In a rotary table's brake, a thin disc must run 0.15 mm from a fixed face. The disc is bolted to the spindle's tail, and the step between tail and fixed face varies from table to table with the sum of several tolerances. Design the piece between tail and disc that takes up this variation.

Nominal room between them: 2.0 mm. A hub with an 85 mm pilot passes through the piece into the tail. Sixteen M8 screws on a 99 mm circle pass through too. The hub, which clamps the stack from the other side, is 120 mm across. Housing clearance round it: 132 mm. Up to 1,100 N m of brake torque passes through the clamped joint. 60 a year, each fitted by hand.

What matters here is thickness and flatness, so the piece is a plain C45 ring, laser cut and ground on both faces at assembly. The fitter measures the step on that table, adds the 0.15 mm gap and grinds to the sum, nominally 2 mm. This way the other parts need no tight length tolerances.

The outside is 120 mm, matching the hub, so the disc is backed over the full clamped ring. The 85.5 bore clears the pilot by 0.25 all round, because the pilot centres the hub in the tail, not this ring. Sixteen 9 mm holes clear the screws.

Torque passes by friction: 1,100/0.0495 = 22 kN at the screw circle, or 1.4 kN for each screw's clamping to carry.

The part in OpenSCAD (millimetres):

```openscad
// Disc spacer.

$fn = 192;

CLEAR_M8 = 9;
TAIL_D = 120;
SHIM_T = 2;  // nominal: the spacer is ground to the measured step from the spindle's tail to the fixed face, plus the 0.15 gap
DISC_CIRCLE = 99;
DISC_SCREWS = 16;
PILOT_D = 85;
eps = 0.01;

// Places on a bolt circle.
module ring(circle, count, start = 0) {
    for (k = [0 : count - 1])
        rotate([0, 0, start + 360 * k / count])
            translate([circle / 2, 0, 0])
                children();
}

module drill(d, depth) {
    translate([0, 0, -eps])
        cylinder(d = d, h = depth + 2 * eps);
}

module spacer(d, thickness) {
    difference() {
        cylinder(d = d, h = thickness);
        drill(PILOT_D + 0.5, thickness);
        ring(DISC_CIRCLE, DISC_SCREWS)
            drill(CLEAR_M8, thickness);
    }
}

spacer(TAIL_D, SHIM_T);
```
